Wearers switch their prosthetic hand on and off with a key on its back, often by feel. Design that key.

It sits in an 11 mm round hole in a nylon cover. Take the cover's flat inner seat round the hole as z = 0, outward positive. The seat is 15 mm across, and the outer surface is 2 mm above it. The switch's plunger is on a circuit board below, with its top at z = -3.5, and it must not be touched at rest. The key has to return by itself and keep rain and kitchen splashes out of the hole. Presses reach perhaps 20 N. It must not fall out or be pulled out from outside. We build 200 hands a year.

One piece of nitrile rubber can be key, return spring and seal together, so I press it in a small two-part mould.

A flange 14.2 mm across and 0.8 mm thick is bonded to the inner seat. It seals the hole, and being wider than 11 mm it cannot be pulled out. The key is 10.6 mm across at its base, which leaves 0.2 mm all round so that it does not rub. It rises to z = 2.6, about 0.6 mm proud of the cover, where a finger finds it. The top edge has a 0.8 mm radius.

Inside it is hollow: a 1.2 mm top on a skirt about 1 mm thick, which flexes and springs back. A central stem, 3 mm across at its end, reaches z = -3.25. That leaves 0.25 mm to the plunger at rest. The stem widens slightly upward so that it leaves the mould easily.

CAD program (build123d, mm):

```python
"""Button. Rubber key: its flange is bonded under the back cover at z = 0 and its stem stands over the switch"""

import math
from build123d import *

BOSS_Y = 12
BOARD_T = 1
BUTTON_D = 11
BUTTON_SEAT_Y = 18.6
SWITCH_H = 2.1


def corners(sketch, *places):
    """The sketch's corners nearest to those places."""
    return [min(sketch.vertices(), key=lambda v: math.dist((v.X, v.Y), place)) for place in places]


r, stem = BUTTON_D / 2 - 0.2, BOSS_Y + BOARD_T + SWITCH_H + 0.25 - BUTTON_SEAT_Y
with BuildPart() as button:
    with BuildSketch(Plane.XZ) as half:
        Polygon((0, stem), (1.5, stem), (1.7, 1.4), (r - 1, 1.4), (r - 0.8, -0.8), (r + 1.8, -0.8), (r + 1.8, 0), (r, 0), (r - 0.1, 2.6), (0, 2.6), align=None)
        fillet(corners(half, (r, 2.6)), 0.8)
    revolve(axis=Axis.Z)

result = button.part
```
